Site cables for a fire monitor end in a small wiring box, outdoors, in rain and spray. Positions are from the centre of its back. It bolts to a bracket with four M5 screws on a 76 x 48 mm pattern. Inside is a terminal strip, 72 x 22 mm and 14 mm high, on two M3 screws 62 mm apart. Cable glands enter from below at x = -29 (M20), 0 (M16) and 29 (M12), 28 mm in front of the back. Two M16 glands enter the right side at y = 10 and -16, 29 mm in front. A flat lid, 115 x 90 mm, is held by four M3 screws on a 104 x 79 mm pattern and seals on a 2 mm silicone cord. We make 300 a year and can't pay for a die.

A sand casting in A356 needs only a pattern, and brings walls, screw posts and pads in one piece. The walls are nominally 5 mm, thick enough to tap for the glands, with 1 degree of draft outside and 1.5 inside.

The box is 50 mm deep. The strip stands on posts that rise 6 mm from the 5 mm floor, so its top is at 25 mm, and 25 mm remains above it for bending wires. Pads under the M5 screws give a flat face to seal on.

The lid screws must stay outside the cord, or water would follow their threads. So the inside corners have a wide 18 mm radius, which leaves solid metal for the screws and turns the cord gently. The cord's groove is 2.5 mm wide and 1.6 mm deep, which squeezes it by 20%. Rim, groove, pads and holes are machined after casting.

The model, in FreeCAD:

```python
"""Junction box."""

import math
import FreeCAD as App
import Part
from FreeCAD import Vector

CASE_W, CASE_H, CASE_CORNER, CASE_SCREW = 115, 90, 4, 5.5
ROOM_R = 18  # leaves the solid corner round each screw
JUNCTION_DEPTH = 50
EDGE_R = 2
DRAFT = 1
CASE_WALL = 5
INNER_DRAFT = 1.5
CORD_GROOVE_W = 2.5
CORD_GROOVE_DEPTH = 1.6
PAD_D, PAD_TOP, POST_D, POST_TOP, POST_THREAD_L, LID_THREAD_L = 13, 6, 10, 11, 7.3, 11
JUNCTION_FIXINGS = (76, 48)
STRIP_PITCH = 62
STRIP_SCREWS = [(-STRIP_PITCH / 2, 0), (STRIP_PITCH / 2, 0)]
JUNCTION_ENTRIES = [(16, 0, 10, 29), (16, 0, -16, 29), (20, -90, -29, 28), (16, -90, 0, 28), (12, -90, 29, 28)]


def sin(degrees):
    return math.sin(math.radians(degrees))


def cos(degrees):
    return math.cos(math.radians(degrees))


def tan(degrees):
    return math.tan(math.radians(degrees))


def outline(w, h, r, z):
    """A closed rectangle with round corners, centred on the z axis."""
    x, y = w / 2, h / 2
    up = Vector(0, 0, 1)
    return Part.Wire([
        Part.makeLine(Vector(-x + r, -y, z), Vector(x - r, -y, z)),
        Part.makeCircle(r, Vector(x - r, -y + r, z), up, 270, 360),
        Part.makeLine(Vector(x, -y + r, z), Vector(x, y - r, z)),
        Part.makeCircle(r, Vector(x - r, y - r, z), up, 0, 90),
        Part.makeLine(Vector(x - r, y, z), Vector(-x + r, y, z)),
        Part.makeCircle(r, Vector(-x + r, y - r, z), up, 90, 180),
        Part.makeLine(Vector(-x, y - r, z), Vector(-x, -y + r, z)),
        Part.makeCircle(r, Vector(-x + r, -y + r, z), up, 180, 270),
    ])


def grid(pitch_x, pitch_y):
    return [(i * pitch_x / 2, j * pitch_y / 2) for i, j in ((-1, -1), (1, -1), (1, 1), (-1, 1))]


def case_outside(z, inset=0.0):
    return outline(CASE_W - 2 * inset, CASE_H - 2 * inset, CASE_CORNER - inset, z)


def case_room(z, inset=0.0):
    """The room inside a box; its wide corners clear the four screws, and turn the sealing cord gently."""
    return outline(CASE_W - 2 * (CASE_WALL + inset), CASE_H - 2 * (CASE_WALL + inset), ROOM_R - inset, z)


def lid_screws():
    return grid(CASE_W - 2 * CASE_SCREW, CASE_H - 2 * CASE_SCREW)


def entry(depth, angle, along, height):
    """The place of a gland on the drafted wall, and the way out of the work."""
    out = (CASE_W if angle == 0 else CASE_H) / 2 - (depth - height) * tan(DRAFT)
    origin = Vector(out, along, height) if angle == 0 else Vector(along, -out, height)
    return origin, Vector(cos(DRAFT) * cos(angle), cos(DRAFT) * sin(angle), -sin(DRAFT))


def drafted(bottom, top, z):
    """A solid between two outlines, with its edges at the bottom z rounded."""
    solid = Part.makeLoft([bottom, top], True, True)
    return solid.makeFillet(EDGE_R, [e for e in solid.Edges if abs(e.CenterOfMass.z - z) < 0.01])


def cast_case(depth, floor, pads, posts):
    """An open cast box, back at z = 0."""
    block = drafted(case_outside(0, depth * tan(DRAFT)), case_outside(depth), 0)
    room = drafted(case_room(floor, (depth - floor) * tan(INNER_DRAFT)), case_room(depth), floor)
    bosses = []
    for places, d, top in ((pads, PAD_D, PAD_TOP), (posts, POST_D, POST_TOP)):
        for x, y in places:
            bosses.append(Part.makeCone(d / 2 + (top - floor) * tan(3), d / 2, top - floor, Vector(x, y, floor)))
    box = block.cut(room).multiFuse(bosses).removeSplitter()
    # the posts stand on y = 0, and only they have a round foot
    feet = [e for e in box.Edges if isinstance(e.Curve, Part.Circle)
            and abs(e.CenterOfMass.z - floor) < 0.01 and abs(e.CenterOfMass.y) < 0.01]
    return box.makeFillet(EDGE_R, feet)


def hole(x, y, z, r, length):
    return Part.makeCylinder(r, length, Vector(x, y, z), Vector(0, 0, -1))


depth = JUNCTION_DEPTH
fixings = JUNCTION_FIXINGS
posts = STRIP_SCREWS
entries = JUNCTION_ENTRIES
screw = 3

box = cast_case(depth, CASE_WALL, grid(*fixings), posts)

down = Vector(0, 0, -CORD_GROOVE_DEPTH)
groove_outside = Part.Face(case_room(depth, -(CASE_WALL + CORD_GROOVE_W) / 2)).extrude(down)
groove_inside = Part.Face(case_room(depth, -(CASE_WALL - CORD_GROOVE_W) / 2)).extrude(down)
box = box.cut(groove_outside.cut(groove_inside))

holes = [hole(x, y, depth, screw / 2, LID_THREAD_L) for x, y in lid_screws()]
holes += [hole(x, y, POST_TOP, 3 / 2, POST_THREAD_L) for x, y in posts]
holes += [hole(x, y, PAD_TOP, 5.5 / 2, PAD_TOP) for x, y in grid(*fixings)]
for thread, angle, along, height in entries:
    origin, way = entry(depth, angle, along, height)
    # starts 1 mm outside the wall
    holes.append(Part.makeCylinder(thread / 2, CASE_WALL + 5 + 1, origin + way, way * -1))
for tool in holes:
    box = box.cut(tool)

result = box.removeSplitter()
Part.show(result)
```
